At the rear end of a hollow aluminium motor shaft, a nut has to clamp the bearings' inner rings with 1.4 kN. It is tightened once to about 4 N m, with threadlocker, and must come off for service.

Take the ring's rear face as 0 and measure rearward. The shaft has an M14 x 0.5 thread from 0.7 to 2.7 mm, with a relief groove before it. The inner ring is 15 mm bore and 17 mm outside. The bearing's shield begins at 17.2 mm diameter, set back 0.3 mm into the bearing, and must not be rubbed. The fixed housing leaves a 23 mm round hole for nut and tool, and circuit parts begin at 3.2 mm. The nut turns with the shaft at up to 2,040 rpm. Yearly need: 1,500.

Brass doesn't seize on an aluminium thread, so the nut can be undone, and it cuts fast. The nut is parted from hexagon bar, which supplies the spanner flats for nothing. Thread and bearing face are cut in one chucking, so the nut presses squarely on the ring.

The hexagon is 16 mm across flats. That leaves 1 mm of wall beside the 14 mm thread, and a standard socket fits the 23 mm hole. The height of 2.5 mm stays 0.7 mm clear of the circuit parts and engages about 1.7 mm of full thread, three turns of the fine pitch.

The hexagon's corners reach 18.5 mm across, over the shield. On the bearing side they are therefore chamfered back from 17 mm diameter, so that the nut touches only the inner ring.

The part in CadQuery (millimetres):

```python
"""Shaft nut. z = 0 is its rear face and z points forward: the bearing's inner ring lies against z = 2.5.
REAR_BEARING_Z and NUT_Z are heights above the motor's rear face."""

import math

import cadquery as cq

LEAD_IN = 0.3
M14_FINE = (14, 0.5)
REAR_BEARING_Z = 10
SPACER_D = 17
SPACER_HEAD_D = 19
NUT_AF, NUT_H = 16, 2.5  # tightened to 4 N m, it clamps with 1.4 kN
NUT_Z = REAR_BEARING_Z - NUT_H
NUT_CHAMFER = [(SPACER_D, REAR_BEARING_Z), (SPACER_HEAD_D, REAR_BEARING_Z - LEAD_IN)]


def half_section(profile, foot=0):
    """A turned piece's section in the XZ plane, lowered by the height of its foot."""
    return cq.Workplane("XZ").polyline([(d / 2, z - foot) for d, z in profile]).close()


corner_cut = half_section([*NUT_CHAMFER, (SPACER_HEAD_D, REAR_BEARING_Z)], NUT_Z).revolve(360, (0, 0), (0, 1))

nut = (
    cq.Workplane("XY")
    .polygon(6, NUT_AF / math.cos(math.pi / 6))
    .extrude(NUT_H)
    .cut(corner_cut)  # the corners clear the shield
    .faces(">Z")
    .workplane()
    .hole(M14_FINE[0])
)

result = nut
```
